This block joins a hanging wrist to a curved ring that carries a 3.7 kg medical coil. It turns ±90° about an upright axis, and the ring slides through it. Datum: that axis and the fixed face above; z up, mm.

- From the fixed face hangs a bronze hub, 28 x 14. A 5 pin, 9.5 off the axis, reaches z −18.
- A shoulder screw, 10 across, comes from below; its head (16) bears at z −30 on disc springs and a washer, 4 high together and 20.5 across.
- Ring: 15 x 15 section, mean radius 165, centre at z −220, in the plane y 0. It runs on 0.5 strips on both curved faces, and its end shoulders stop against the block 12° either side of the top.
- A plate closes the track at y −7.6, below z −28.
- M6 knobs from the rear clamp hub (z −8) and ring (z −55).
- A front cover takes M5 screws from behind at x ±22, z −15.
- A 35 N push, 263 below the datum. 200 a year.

Hub seat, track and clamps must be true to each other, so they all go into one block of 6061-T6, milled from four sides.

The block is 39 mm thick, from y −16 to 23. The hub's pocket is 28.1 mm across and begins 0.5 mm under the fixed face, so the load rests on the hub. Under it a 12 mm web, bored 10 mm, takes the pull of the springs; they sit in a 21 mm bore open from below. In the pocket's floor a half-round slot, 5 mm deep, lets the pin swing 180° and stops it.

The track is open to the front, so the ring goes in sideways before the plate closes it. It is 16.2 mm wide: ring, two strips and 0.2 mm of play. The flanks lie on radii of the ring, 12° either side, and meet its shoulders squarely.

Behind the ring stand 15.4 mm of metal. The spring bore runs on down through the track and takes 2.9 mm of it in the middle, so the clamp's thread is 12.5 mm long: twice its diameter, and enough. Four M5 threads hold the plate. The cover's screw heads are sunk from behind.

The model, in build123d:

```python
"""Halo block. The origin is on the upright axis, 60 above the fixed face: z -60 here is the brief's z 0."""

import math
from build123d import *

Y = Vector(0, 1, 0)
Z = Vector(0, 0, 1)
SIDES = (-1, 1)
DOWN = (Align.CENTER, Align.CENTER, Align.MAX)
CLEAR = {3: 3.4, 4: 4.5, 5: 5.5, 6: 6.6, 8: 9, 10: 11, 12: 13.5}
SLOT_PLAY = 0.3  # of a stop pin in its curved slot
PACK = 3
LEAD_IN = 0.5  # chamfer at the mouth of a seat


def aim(at, way, across=None):
    """A place at a point, with its z along a way."""
    return Location(Plane(Vector(at), x_dir=across, z_dir=Vector(way)))


def polar(radius, angle, centre=(0, 0)):
    return (centre[0] + radius * math.cos(math.radians(angle)), centre[1] + radius * math.sin(math.radians(angle)))


def both_sides(half):
    """The corners of a symmetric outline from those of its +x half."""
    return [*half, *[(-c[0], *c[1:]) for c in reversed(half) if c[0]]]


def outline(corners, inset=0):
    """A closed outline through (x, y) corners, moved inward by inset; a third number rounds the corner."""
    turn = sum(a[0] * b[1] - b[0] * a[1] for a, b in zip(corners, [*corners[1:], corners[0]]))
    corners = list(corners if turn > 0 else corners[::-1])
    points, moved = [Vector(c[:2]) for c in corners], []
    for k, corner in enumerate(corners):
        a, b = (Z.cross(points[(k + i) % len(points)] - points[k + i - 1]).normalized() for i in (0, 1))
        radius = corner[2] - inset * math.copysign(1, a.cross(b).Z) if len(corner) == 3 else 0
        moved.append((points[k] + (a + b) * (inset / (1 + a.dot(b))), radius))
    with BuildSketch() as sketch:
        Polygon(*[point for point, _ in moved], align=None)
        for point, radius in moved:
            if radius > 0:
                fillet(sketch.vertices().sort_by_distance(point)[0], radius)
    return sketch.sketch


def curved_slot(radius, start, end, pin):
    """The slot in which a stop pin swings between two angles."""
    with BuildSketch() as sketch:
        with BuildLine(mode=Mode.PRIVATE) as path:
            CenterArc((0, 0), radius, start, end - start)
        SlotArc(path.wire(), pin + SLOT_PLAY)
    return sketch.sketch


def circles(points, d, mode=Mode.SUBTRACT):
    """Circles in the sketch at hand."""
    with Locations(*points):
        Circle(d / 2, mode=mode)


def drill(places, d, depth, skip=0, mode=Mode.SUBTRACT):
    """Holes in the part at hand, down the z of each place, from skip under it."""
    with Locations(*[place * Pos(0, 0, -skip) for place in places]):
        Cylinder(d / 2, depth, align=DOWN, mode=mode)


def lead_ins(places, d):
    """Chamfers at the mouths of seats in the part at hand."""
    with Locations(*places):
        Cone(d / 2, d / 2 + LEAD_IN, LEAD_IN, align=DOWN, mode=Mode.SUBTRACT)


def block(x, y, z, mode=Mode.ADD):
    """A box in the part at hand, between two values on each axis."""
    with Locations((sum(x) / 2, sum(y) / 2, sum(z) / 2)):
        Box(abs(x[1] - x[0]), abs(y[1] - y[0]), abs(z[1] - z[0]), mode=mode)


PITCH_RANGE = 35
TIP_RANGE = (-85, 35)  # of a joint above this part; it shapes nothing here
YOKES = {  # joints above this part; only the z of the tip's foot, -60, is used here: it is the fixed face
    "pitch": ("6004", 13.5, 45, (18, -75), [(s * 10, -57) for s in SIDES], 8, 28, PITCH_RANGE),
    "tip": ("6804", 9, 41, (18, -60), [(s * 11, -51.5) for s in SIDES], 6, 22, (TIP_RANGE[1] - TIP_RANGE[0]) / 2),
}
YAW_RANGE = 90
YAW_STOP = 9.5
YAW_HUB_D, YAW_HUB, YAW_WASHER = 28, 14, 1  # a bronze hub under the fixed face is the thrust face, and the drum that the yaw knob locks on with 7 N m
HALO_Z = -280
HALO_RADIUS = 165
HALO_BAR = 15
SHOE = 12
SPRING_SEAT = 21
TIP_FOOT, YAW_SHOULDER = YOKES["tip"][3][1], 30
HALO_BLOCK_Y, HALO_BLOCK_TOP, YAW_SEAT = (-16, 23), TIP_FOOT - 0.5, TIP_FOOT - YAW_SHOULDER + PACK + YAW_WASHER
YAW_KNOB = aim((0, YAW_HUB_D / 2, TIP_FOOT - 8), Y)
HALO_COVER_SCREWS = [aim((s * 22, HALO_BLOCK_Y[1] - 22, -75), Y) for s in SIDES]
TRACK_PLAY, LINER = 0.2, 0.5  # sliding strips on both curved faces of the track
KEEPER, KEEPER_TOP, KEEPER_Y = 8, -88, -(HALO_BAR + TRACK_PLAY) / 2  # a plate closes the track and takes the knob's push
KEEPER_SCREWS = [aim((s * x, KEEPER_Y - KEEPER, z), -Y) for s in SIDES for x, z in ((22, -98), (18, -132))]
HALO_KNOB = aim((0, HALO_BAR / 2, HALO_Z + HALO_RADIUS), Y)


def halo_point(radius, angle):
    return polar(radius, angle, (0, HALO_Z))


def halo_track(play):
    with BuildSketch() as sketch:
        circles([(0, HALO_Z)], 2 * HALO_RADIUS + HALO_BAR + play, Mode.ADD)
        circles([(0, HALO_Z)], 2 * HALO_RADIUS - HALO_BAR - play)
    return sketch.sketch


def shoe_outline():
    return outline(both_sides([(30, HALO_BLOCK_TOP, 4), (*halo_point(HALO_RADIUS + 22, 90 - SHOE), 10), (*halo_point(HALO_RADIUS - 24, 90 - SHOE), 4)]))


front, rear = HALO_BLOCK_Y
with BuildPart() as shoe:
    with BuildSketch(Plane.XZ.offset(-rear)):
        add(shoe_outline())
    extrude(amount=rear - front)
    block((-50, 50), (front, KEEPER_Y), (HALO_Z, KEEPER_TOP + 0.5), Mode.SUBTRACT)
    with BuildSketch(Plane.XZ.offset(KEEPER_Y)):
        add(halo_track(TRACK_PLAY + 2 * LINER))
    extrude(amount=40, mode=Mode.SUBTRACT)
    drill(KEEPER_SCREWS, 5, 24)
    drill([Pos(0, 0, TIP_FOOT)], 10, YAW_SHOULDER)
    drill([Pos(0, 0, TIP_FOOT)], YAW_HUB_D + 0.1, YAW_HUB)
    lead_ins([Pos(0, 0, HALO_BLOCK_TOP)], YAW_HUB_D + 0.1)
    drill([Pos(0, 0, YAW_SEAT)], SPRING_SEAT, 80)
    drill([YAW_KNOB], 6, 22, -20)
    with BuildSketch(Plane.XY.offset(TIP_FOOT - YAW_HUB)):
        add(curved_slot(YAW_STOP, 90 - YAW_RANGE, 90 + YAW_RANGE, 5))
    extrude(amount=-5, mode=Mode.SUBTRACT)
    drill(HALO_COVER_SCREWS, CLEAR[5], 30)
    drill(HALO_COVER_SCREWS, 9, 23, -23)
    drill([HALO_KNOB], 6, 20, -20)

result = shoe.part
```
